Please design the plate that fixes a hinged handle to the front of a 30 mm square upright. Two steel cheeks, each 5 mm thick and 96 mm high, are welded upright to its front with 46 mm between them. They carry the handle's pivot at mid-height.

Four M5 cap screws, heads 8.5 mm across, go in from the front, pass beside the upright and pull into tapped straps behind it. From the pivot's height and the upright's centre line, the screws lie 18 mm to each side and 38.5 mm up and down. The handle can put 80 N m on the joint, tipping it forward or back. Above, there is free room up to 49 mm over the pivot. The gripper works indoors; 60 a year.

Everything here is flat, so I laser-cut the plate from 5 mm S235, which welds readily to the cheeks. It is 56 mm wide, the 46 mm gap plus two 5 mm cheeks, and 96 mm high like them, so their outer faces end flush and can be welded from outside. The screw heads reach 22.25 mm from the centre and the cheeks start at 23 mm, which leaves no room for a weld bead inside at the screws.

The holes are 5.5 mm and clear the upright's side by 0.25 mm. Over the 77 mm between screw rows, 80 N m makes 1,040 N, or 520 N a screw. Each screw pulls 10 mm inside the weld on a cheek's outer face: 5.2 N m on a 15 mm wide strip of 5 mm plate, of which the hole leaves 9.5 mm, is about 131 MPa. S235 yields at 235 MPa, so the plate holds. The plate is powder coated after welding.

The part in FreeCAD (millimetres):

```python
"""Hinge back."""

import FreeCAD as App
import Part
from FreeCAD import Vector

M3 = (3, 0.5)
M4 = (4, 0.7)
M5 = (5, 0.8)
M6 = (6, 1)
M8 = (8, 1.25)
clearance = {M3: 3.4, M4: 4.5, M5: 5.5, M6: 6.6, M8: 9}
cheek_gap = 46
cheek_t = 5
cheek_h = 96
hinge_back_t = 5
hinge_bolt_x, hinge_bolt_z = 18, 38.5
hinge_bolts = [(x, z) for x in (-hinge_bolt_x, hinge_bolt_x) for z in (-hinge_bolt_z, hinge_bolt_z)]
length = cheek_gap + 2 * cheek_t
width = cheek_h
t = hinge_back_t
corner = 1
hole = clearance[M5]
holes = hinge_bolts

part = Part.makeBox(length, width, t, Vector(-length / 2, -width / 2, 0))
part = part.makeFillet(corner, [e for e in part.Edges if e.BoundBox.ZLength > t / 2])
for x, y in holes:
    part = part.cut(Part.makeCylinder(hole / 2, t + 2, Vector(x, y, -1)))

result = part
Part.show(result)
```
